Inside the hull of a tracked robot, each track motor drives a parallel shaft 44.0 mm away, at 1:1, through an ISO 05B roller chain (pitch 8 mm, plates 7.1 mm high) of 24 links. Please design one sprocket that serves on both shafts.

Both shafts are 12 mm with a 4 × 4 mm key that bears over 10 mm of its length. Measured from the chain's middle plane, a collar or clip stops the sprocket at 5.3 mm on one side. On the other side a bearing ring or end washer closes the stack at 9 mm. Posts stand around the motor shaft; stay within 27 mm of the axis, chain included.

Torque is 8 N m in steady work and 16 N m at the peak. The hull is dry and the chain greased. We need 48 a year.

The chain sets the tooth count: 24 links less 2 × 44 / 8 = 11 pitches of straight run leaves 13 teeth. The pitch diameter is then 33.4 mm, and the pull 8 / 0.0167 = 479 N, twice that at the peak.

So few teeth each take a large share of the work, so I use 42CrMo4, oiled, as the hull is dry. The blank is turned from bar, the keyway broached and the teeth milled.

The rim is 2.8 mm wide and 35.8 mm over the tips. The chain's inner plates stand 3.0 mm apart, which leaves 0.1 mm a side. With square edges and the two sprockets a little out of line, a plate could catch on a tip and ride up, so both sides of the rim have a turned bevel, 0.8 mm wide at the tips and running out 2 mm further in. That leaves the plates 0.9 mm a side at the tips, and the rollers' seats keep the rim's full width. The hub is 20 mm across, which leaves 1.9 mm of steel at the keyway's corners and 2.7 mm under the chain's plates. It runs 5.3 mm to one side of the teeth and 9 mm to the other, so it fills the stack on either shaft; on the second it is simply turned round.

At 16 N m the key presses with 2,670 N on 10 × 1.5 mm, or 178 MPa, which this steel stands.

CAD program (CadQuery, mm):

```python
"""Drive sprocket."""

import math
import cadquery as cq

LEAD_IN = 0.5
RUN = 0.04
LENGTH = 400
CHAIN_05B = dict(pitch=8, roller=5)
TOOTH_W = 2.8
TOOTH_BEVEL = (0.8, 2)  # on both sides of the teeth, to lead the chain's plates on: wide at the tips, and how far in it runs out
DRIVE_TEETH = 13
DRIVE_HUB = (-5.3, 9)  # the drive sprocket's ends, from its teeth; the long one points away from the collar or clip
HUB_D = 20
HUB_CHAMFER = 0.5
SHAFT_D = 12
KEYS = {10: (3, 1.8, 1.4), 12: (4, 2.5, 1.8), 15: (5, 3, 2.3)}  # DIN 6885, by the shaft's diameter: wide, deep in the shaft, deep in the hub


def polar(radius, degrees, x=0, y=0):
    return x + radius * math.cos(math.radians(degrees)), y + radius * math.sin(math.radians(degrees))


def pitch_radius(chain, teeth):
    return chain["pitch"] / 2 / math.sin(math.pi / teeth)


def sprocket_tip(chain, teeth):
    return round(2 * pitch_radius(chain, teeth) + chain["pitch"] * (1 - 1.6 / teeth) - chain["roller"] + 0.4, 1)


def sprocket_gaps(chain, teeth):
    """Cutters for the roller seats, one on x."""
    seat, lean = chain["roller"] / 2 + 0.07, 62 - 45 / teeth
    start = polar(seat, 180 - lean)
    end = polar(5, 90 - lean, *start)
    gap = (
        cq.Workplane("XY")
        .moveTo(*start)
        .threePointArc((-seat, 0), (start[0], -start[1]))
        .lineTo(end[0], -end[1])
        .lineTo(*end)
        .close()
        .extrude(TOOTH_W, both=True)
        .val()
    )
    return (
        cq.Workplane("XY")
        .polarArray(pitch_radius(chain, teeth), 0, 360, teeth)
        .eachpoint(lambda loc: gap.moved(loc), combine=False)
    )


bore, hub, tip = SHAFT_D / 2, HUB_D / 2, sprocket_tip(CHAIN_05B, DRIVE_TEETH) / 2
back, front = DRIVE_HUB
wide, deep = TOOTH_BEVEL
side = TOOTH_W / 2

# The half section, turned about z
sprocket = (
    cq.Workplane("XZ")
    .polyline([
        (bore, back + LEAD_IN),
        (bore + LEAD_IN, back),
        (hub - HUB_CHAMFER, back),
        (hub, back + HUB_CHAMFER),
        (hub, -side),
        (tip - deep, -side),
        (tip, wide - side),
        (tip, side - wide),
        (tip - deep, side),
        (hub, side),
        (hub, front - HUB_CHAMFER),
        (hub - HUB_CHAMFER, front),
        (bore + LEAD_IN, front),
        (bore, front - LEAD_IN),
    ])
    .close()
    .revolve(360, (0, 0, 0), (0, 1, 0))
    .cut(sprocket_gaps(CHAIN_05B, DRIVE_TEETH))
)

key_wide, _, key_deep = KEYS[SHAFT_D]
key_way = cq.Workplane("XY").box(bore + key_deep, key_wide + RUN, 2 * LENGTH, centered=(False, True, True))

result = sprocket.cut(key_way)
```
